- Closes the gap between a robot's curved tail cover and its flat side panel, one at each side.
- Datum: the centre of the cover's curve, seen from the side.
- Cover: 2 mm steel sheet bent to a quarter circle of 325 mm outside radius, from straight up to straight back.
- The cover's side edge stands 0.5 mm outside the panel's face.
- The panel ends at a radius of 318 mm. Its louvres, 9 mm proud, reach out to a radius of 254 mm.
- The cover lifts off upward, and the cheek goes with it.
- Spray, soot and handling; no working load.
- 60 a year.

Between cover and panel a 5 mm slot would stay open to spray. A flat quarter ring, welded to the cover's edge, hangs over it.

It is 45 mm wide. The outer 325 mm radius is flush with the cover, and the inner 280 mm laps the panel by 38 mm. The louvres end 26 mm further in, so they stay free. The 0.5 mm between cheek and panel lets the cover lift off without scraping paint.

I cut it by laser from 2 mm DC01, the same gauge as the cover, so both edges melt evenly in the weld. The ring also stiffens the cover's free edge, which a rolled sheet lacks. It has no holes and no bends, and one blank serves left and right. It is painted with the cover.

The model, in build123d:

```python
"""Tail cheek."""

from math import acos, cos, radians, sin, tan
from build123d import *

COVER_T = 2
CHEEK_W = 45
TAIL_R = 325
VIA = "via"


def polar(r, angle, centre=(0, 0)):
    return centre[0] + r * cos(radians(angle)), centre[1] + r * sin(radians(angle))


def outline(points):
    """A face through corners (x, y), rounded corners (x, y, radius) and points (x, y, VIA) that an arc passes."""
    stops = []
    for before, (x, y, *how), after in zip([points[-1], *points], points, [*points[1:], points[0]]):
        here = Vector(x, y)
        if how and how[0] != VIA:
            a, b = ((Vector(p[:2]) - here).normalized() for p in (before, after))
            half, r = acos(a.dot(b)) / 2, how[0]
            stops += [(here + a * (r / tan(half)), False), (here + (a + b).normalized() * (r / sin(half) - r), True), (here + b * (r / tan(half)), False)]
        else:
            stops.append((here, bool(how)))
    edges = []
    for (before, _), (here, via), (after, arc_follows) in zip([stops[-1], *stops], stops, [*stops[1:], stops[0]]):
        if via:
            edges.append(Edge.make_three_point_arc(before, here, after))
        elif not arc_follows:
            edges.append(Edge.make_line(here, after))
    with BuildSketch(mode=Mode.PRIVATE) as face:
        add(Face(Wire(edges)))
    return face.sketch


def band(outer, width, start, end):
    """Part of a ring, between two angles from +y toward +x."""
    middle, inner = (start + end) / 2, outer - width
    return outline([polar(outer, 90 - start), (*polar(outer, 90 - middle), VIA), polar(outer, 90 - end), polar(inner, 90 - end), (*polar(inner, 90 - middle), VIA), polar(inner, 90 - start)])


with BuildPart() as cheek:
    extrude(band(TAIL_R, CHEEK_W, 0, 90), COVER_T)

result = cheek.part
```
